The plastic shell of an outdoor mower floats on four identical rubber mounts. The two rear seats are higher than the front ones, and this part makes up the difference.

- Below: an M6 nut set in a frame tube. Its head is 13 mm across, and its thread runs from 9 to 15.5 mm below the head's top face.
- Above: the mount's hexagonal foot, 19 mm across flats, with an M6 stud 15 mm long. It must sit 23.5 mm above the nut's head.
- A side push on the shell puts 50 N on each mount, acting 20 mm above this part.
- It must be tightened from the side with a spanner, in rain and wet clippings.
- Quantity: 2,400 a year.

This is a round spacer with a male thread below and a female one above, so it is turned from bar in two set-ups. Stainless 303 cuts freely and needs no coating outdoors.

The body is 18 mm across and 23.5 long. Its M6 stud is 15 mm long and so engages 6 mm of the nut's thread. A 4.5 mm undercut at the root lets the shoulder seat flat on the nut's head. The upper hole is 19 mm deep, which gives the mount's 15 mm stud 4 mm to spare.

Two flats, 16 mm across, are milled on the top 10 mm for the spanner.

The side load tips the post with 50 × 43.5 = 2,175 N mm. About the edge of the nut's head, 6.5 mm out, that pulls the stud with 335 N, or 21 MPa in the undercut.

The part in build123d (millimetres):

```python
"""Mount post."""

import math
from build123d import *

LOW = (Align.CENTER, Align.CENTER, Align.MIN)
SIDES = (1, -1)  # the flats face +y and -y
tan = lambda degrees: math.tan(math.radians(degrees))
MOUNTS = [(107, -501, 234.5), (198, -85, 258)]  # x, y, top of the seat
POST_H = MOUNTS[1][2] - MOUNTS[0][2]
POST = [(6, -15, -2), (4.5, -2, 0), (18, 0, POST_H)]  # turned pieces: diameter, from, to


def rounded(corners):
    """A polygon of (u, v, corner radius)."""
    points = [c[:2] for c in corners]
    area = sum(a[0] * b[1] - a[1] * b[0] for a, b in zip(points, points[1:] + points[:1]))
    with BuildSketch(mode=Mode.PRIVATE) as s:
        Polygon(*(points if area > 0 else points[::-1]), align=None)
        for u, v, *r in corners:
            if r and r[0]:
                fillet(s.vertices().sort_by_distance((u, v, 0))[0], r[0])
    return s.sketch


def stepped(rows, c=0.5, inside=False):
    """The (radius, z) outline of turned steps, with a chamfer c on each corner that stands out."""
    s, points = -1 if inside else 1, []
    for k, (d, z0, z1) in enumerate(rows):
        proud = lambda j: not 0 <= j < len(rows) or s * (d - rows[j][0]) > 2.2 * c
        points += [(d / 2 - s * c, z0), (d / 2, z0 + c)] if proud(k - 1) else [(d / 2, z0)]
        points += [(d / 2, z1 - c), (d / 2 - s * c, z1)] if proud(k + 1) else [(d / 2, z1)]
    return points


def section(points):
    """A half section of (radius, z), to be revolved about z."""
    return Plane.XZ * rounded(points)


def turned(rows, bore=None, c=0.5):
    return section(stepped(rows, c) + (stepped(bore, c, True)[::-1] if bore else [(0, rows[-1][2]), (0, rows[0][1])]))


def drilled(d, z0, z1):
    """A blind hole from z0 to z1, with the drill's point."""
    return section([(0, z0), (d / 2, z0), (d / 2, z1), (0, z1 + math.copysign(d / 2 / tan(59), z1 - z0))])


POST_FLATS, POST_DEPTH = (16, POST_H - 10), 19

with BuildPart() as p:
    revolve(turned(POST), Axis.Z)
    revolve(drilled(6, POST_H, POST_H - POST_DEPTH), Axis.Z, mode=Mode.SUBTRACT)  # M6
    with Locations(*[(0, s * (POST_FLATS[0] / 2 + 2), POST_FLATS[1]) for s in SIDES]):
        Box(20, 4, POST_H, align=LOW, mode=Mode.SUBTRACT)

result = p.part
```
